A sprung crank throws the switch's contacts by way of this lever. The crank turns freely on the 16 mm drive shaft, while the lever is fixed to that shaft and takes the contacts along.

The crank's hardened 8 mm pin runs at 22 mm radius. With the contacts shut it stands at 35°, and it swings 100° to -65°. The shaft turns only 48° the same way. The pin must run free first, then strike the lever, in both directions.

Along the shaft, from the mechanism's middle, the crank ends at 9 mm and its pin at 20.7 mm. The shaft has a 5 mm cross hole at 15.5 mm, at 100° when shut, for a spring pin 28 mm long. A fixed pillar, 10 mm across, stands 22 mm from the shaft's axis, at -140°.

The spring gives up to 16 N m, and each changeover ends the free run with a blow. Plan for 600 levers a year in a greased, closed mechanism.

The crank swings 100° and the contacts 48°, so the lever has to lose 52° between them. A curved slot at 22 mm radius does this. It is 8.4 mm wide for the 8 mm pin, and its ends meet the pin at 35° and -17°, with 0.3° to spare at each.

At 16 N m the pin presses with 16,000 / 22 = 727 N, and it arrives with a blow. The lever is therefore 12 mm thick, which takes the pin over 11 mm of its length. It keeps 6.5 mm of steel beyond each end of the slot and 4.8 mm outside it. Nitrided 42CrMo4 gives the slot a hard face over a tough core.

Only a sector of 31 mm radius is needed round the slot. Elsewhere the hub is 28 mm across, as long as the cross pin, and passes the pillar with 3 mm to spare.

For 600 a year the outline is laser cut. Bore and slot are machined in one holding, so that the slot runs true to the shaft.

CAD program (build123d, mm):

```python
"""Drive lever, as it stands with the contacts shut. The crank's pin has lost motion in its slot.

z = 0 is the middle of the lever's thickness, 15.5 mm along the shaft from the mechanism's middle.
"""

from math import cos, degrees, radians, sin
from build123d import *

ROTOR_SWING = 48
DRIVE_D = 16
PIN_D = 8
CROSS_PIN_D = 5
CRANK_SWING = 100
ROLLER_R = 22
ROLLER_ON = 35
CAM_PLAY = 0.12
LEVER_T = 12
LEVER_R = 31
LEVER_HUB = 14
LEVER_EDGES = (-46, 64)
CROSS_PIN_AT = 100


def polar(radius, angle):
    return radius * cos(radians(angle)), radius * sin(radians(angle))


def cut(shapes):
    add(shapes, mode=Mode.SUBTRACT)


def arc_slot(radius, start, end, pin, play):
    """A curved slot with play at its sides, whose ends meet the pin at these two angles."""
    short = degrees(play / radius)
    with BuildSketch() as slot:
        with BuildLine(mode=Mode.PRIVATE):
            arc = CenterArc((0, 0), radius, start + short, end - start - 2 * short)
        SlotArc(arc, pin + 2 * play)
    return slot.sketch


play = degrees(CAM_PLAY / ROLLER_R)
with BuildPart() as lever:
    with BuildSketch():
        Circle(LEVER_R)
        Polygon((0, 0), *[polar(3 * LEVER_R, angle) for angle in LEVER_EDGES], align=None, mode=Mode.INTERSECT)
        Circle(LEVER_HUB)
        fillet([v for v in vertices() if abs(v.Y) > 0.1], 3.5)
        Circle(DRIVE_D / 2, mode=Mode.SUBTRACT)
        cut(arc_slot(ROLLER_R, ROLLER_ON - CRANK_SWING + ROTOR_SWING - play, ROLLER_ON + play, PIN_D, 0.2))
    extrude(amount=LEVER_T / 2, both=True)
    with Locations(Rot(0, 0, CROSS_PIN_AT) * Rot(0, 90, 0)):
        Hole(CROSS_PIN_D / 2)

result = lever.part
```
